Four low-voltage conductors leave a transformer through its 6 mm mild-steel cover. Each phase carries 455 A at 50 Hz, and a closed ring of magnetic steel round one of them would heat up. Design the piece of cover that they pass through.
- Datum: the middle phase. The other phases lie 122 mm to either side of it, the neutral 244 mm to the right, all in one line.
- Bushing holes: 45 mm for the phases, 28 mm for the neutral.
- Porcelain feet, 72 mm across on the phases and 48 mm on the neutral, seal on the top face. Seams must stay outside them.
- Both faces flush with the cover.
- Free space in the cover: 50 mm either side of the line, 200 mm to the left of the datum, 300 mm to the right.
- Oil-tight at 35 kPa, outdoors, 600 a year.

The four currents add up to nothing, so magnetic steel may surround them all together but not one alone. One non-magnetic plate that holds all four holes is enough, and the rest of the cover can stay mild steel.

Stainless steel 304 is non-magnetic and can be welded to mild steel with a suitable filler. I cut the plate by laser from 6 mm sheet, the cover's own thickness, so that it lies flush on both sides.

The outline is a slot 80 mm wide and 446 mm long, with its round ends centred on the two outer holes. That leaves 4 mm between each 72 mm foot and the seam, and 17.5 mm of stainless steel between a phase hole and the weld. The round ends also spare the seam any sharp corners, where an oil-tight weld is hard to run.

CAD program (build123d, mm):

```python
"""Cover insert. Stainless, welded in flush, so that no steel ring closes round one phase.
The middle phase is at x = 0, y = -148; z = 0 is the cover's top."""

from build123d import *

COVER_T = 6
INSERT_W = 80  # non-magnetic plate round the LV bushings
LV_PITCH, LV_Y = 122, -148
NEUTRAL_X = 2 * LV_PITCH
PHASE = {"stem": 16, "hole": 45, "spigot": 43, "foot": 72, "waist": 44, "head": 30, "cap": 44, "cap_top": 78, "rod_top": 138, "collar": 32}
NEUTRAL = {"stem": 12, "hole": 28, "spigot": 26, "foot": 48, "waist": 29, "head": 24, "cap": 36, "cap_top": 71, "rod_top": 125, "collar": 24}
PHASES = (-1, 0, 1)
ON_BASE = (Align.CENTER, Align.CENTER, Align.MIN)


def barrel(d, z0, z1, mode=Mode.ADD):
    """A round length on the z axis of the piece in hand."""
    with Locations((0, 0, min(z0, z1))):
        Cylinder(d / 2, abs(z1 - z0), align=ON_BASE, mode=mode)


def bore(d, z0, z1):
    barrel(d, z0, z1, Mode.SUBTRACT)


def insert_outline():
    with BuildSketch() as sketch, Locations((LV_PITCH / 2, LV_Y)):
        SlotCenterToCenter(3 * LV_PITCH, INSERT_W)
    return sketch.sketch


with BuildPart() as insert:
    extrude(insert_outline(), -COVER_T)
    with Locations(*[(p * LV_PITCH, LV_Y) for p in PHASES]):
        bore(PHASE["hole"], -COVER_T, 0)  # tank hole 1/630
    with Locations((NEUTRAL_X, LV_Y)):
        bore(NEUTRAL["hole"], -COVER_T, 0)  # tank hole 1/250

result = insert.part
```
